In a robot vacuum the suction fan stands on posts that hold its flat underside 2 mm above an air duct, and this part closes the gap round the air's way in. On one common axis the duct has a 28 mm hole and the fan a 26 mm inlet; the fan's underside is flat out to 54 mm across, and nothing else stands within 29 mm of the axis. The fan draws up to 4,000 Pa and turns at 19,000 rpm, the air is dry and filtered, and 100,000 robots a year each need one.

The posts fix the gap at 2 mm, so the seal only has to fill it and must not lift the fan. Soft foam 3 mm thick is squeezed by a third. It follows small errors of both faces and passes little of the fan's vibration to the duct.

A flat ring is die cut from self-adhesive sheet and needs no mould. It sticks to the duct before the fan goes on.

The inside is 28 mm, level with the duct's hole and 1 mm outside the fan's inlet all round, so no foam stands in the air stream. The outside is 40 mm. That gives a 6 mm wide path against leaks, three times the gap. It also leaves 7 mm of flat fan face beyond the ring, so a ring stuck on a little off centre still seals.

CAD program (build123d, mm):

```python
"""Fan seal."""

from functools import cache
from build123d import *

DRAFT = 0.6
THICK_FOAM_T = 3


def discs(d, *centres):
    with BuildSketch() as sketch:
        with Locations(*(centres or [(0, 0)])):
            Circle(d / 2)
    return sketch.sketch


def level(among, z):
    """Those of the edges that lie at height z."""
    return among.filter_by(lambda edge: all(abs((edge @ t).Z - z) < 0.001 for t in (0, 0.5, 1)))


def drafted(sketch, z0, z1, draft=DRAFT, on=Plane.XY, r=0):
    """The sketch extruded from z0, where it has its size, to z1, where r rounds it. It narrows by the draft on its way; a negative draft widens it."""
    solids, start = [], Plane((0, 0, z0), z_dir=(0, 0, z1 - z0))
    for face in sketch.faces():
        solid = Solid.extrude(face.moved(Location((0, 0, z0))), (0, 0, z1 - z0))
        if draft:
            solid = solid.draft([f for f in solid.faces() if abs(f.normal_at().Z) < 0.5], start, draft)
        if r:
            solid = solid.fillet(r, level(solid.edges(), z1))
        solids.append(solid.moved(on.location))
    return Part(solids)


def pad(sketch, z0, z1, draft=DRAFT, on=Plane.XY, r=0):
    add(drafted(sketch, z0, z1, draft, on, r).solids())


@cache
def make_fan_seal():
    with BuildPart() as seal:
        pad(discs(40) - discs(28), 0, THICK_FOAM_T, 0)
    return seal.part


result = make_fan_seal()
```
